Each pole of our vacuum breaker has a steel cup with a stack of disc springs that presses the contacts together. The cup needs a closure at its foot that holds the stack preloaded and guides the drive screw.

From the cup's mouth, upward:

- Thread M54 x 1.5 in the cup, 12 mm long.
- The drive screw's collar, 50 mm in diameter and 6 mm thick, rests on the closure. The discs stand on the collar and need 61 mm below the cup's ceiling, which is at 77 mm.
- The drive screw's neck, 19.95 mm, passes down through the closure and slides by up to 6 mm at each operation.

Outside, the cup's foot has spanner flats 60 mm apart; a spanner must still reach them from below with the closure fitted.

The stack presses with 3.1 kN at most. In closing, the collar lifts off; in opening, it strikes the closure again and pulls the contacts apart. Three a breaker, 1500 a year.

The stack's length decides its preload, so the closure must always stop at the same depth. It therefore has a flange that seats on the cup's mouth and a threaded body standing 10 mm into the cup: 77 − 10 − 6 leaves the 61 mm for the discs, with nothing to adjust.

It is turned from C45. The flange is 60 mm in diameter and 5 mm thick, no wider than the cup's flats, so a spanner still passes over it. A groove above the flange lets the thread run out and the flange seat fully. About 6 mm of thread carries the load: 3100 / (π × 54 × 3) = 6 MPa. The strike in opening loads it harder than the stack does; C45 yields in shear at about 175 MPa, so the thread bears some 29 times the stack's force.

Flange and body together give the 20 mm bore a length of 15 mm, which guides the drive screw's neck with 0.05 mm of play. Two 5 mm holes, 38 mm apart, take a pin spanner, since the round flange offers no other grip.

Nothing in the closure's shape keeps the strikes from unscrewing it, and each millimetre that it backs out is lost to the stack's preload and to the gap of the open contacts. So it is screwed tight onto its seat with medium-strength thread locker. The locker goes on the closure's own thread, clean of grease: what the cup wipes off then gathers in the groove above the flange, away from the discs and the drive screw's neck.

CAD program (OpenSCAD, mm):

```openscad
// Spring gland. Screwed tight onto its seat, with medium-strength thread locker on its thread.

$fn = 96;

SIDES = [-1, 1];
GLAND_M = 54;
GLAND_L = 10;
FINE_PITCH = 1.5;
CUP_FLATS = 60;
GLAND_T = 5;
GLAND_BORE = 20;
SPANNER_HOLE = 5;
SPANNER_R = 19;
EDGE = 1;
eps = 0.01;

// Length and diameter of the groove in which an outside thread runs out, DIN 76.
RELIEF_L = ceil(2 * FINE_PITCH);
RELIEF_D = round(10 * (GLAND_M - 1.5 * FINE_PITCH)) / 10;

// Flange, thread relief and chamfered thread, around the bore.
module body() {
    rotate_extrude()
        polygon([
            [GLAND_BORE / 2, -GLAND_T],
            [CUP_FLATS / 2, -GLAND_T],
            [CUP_FLATS / 2, 0],
            [RELIEF_D / 2, 0],
            [RELIEF_D / 2, RELIEF_L],
            [GLAND_M / 2, RELIEF_L],
            [GLAND_M / 2, GLAND_L - EDGE],
            [GLAND_M / 2 - EDGE, GLAND_L],
            [GLAND_BORE / 2, GLAND_L]
        ]);
}

difference() {
    body();
    for (s = SIDES)  // for a pin spanner
        translate([0, s * SPANNER_R, -GLAND_T - eps])
            cylinder(d = SPANNER_HOLE, h = GLAND_T + 1 + eps);
}
```
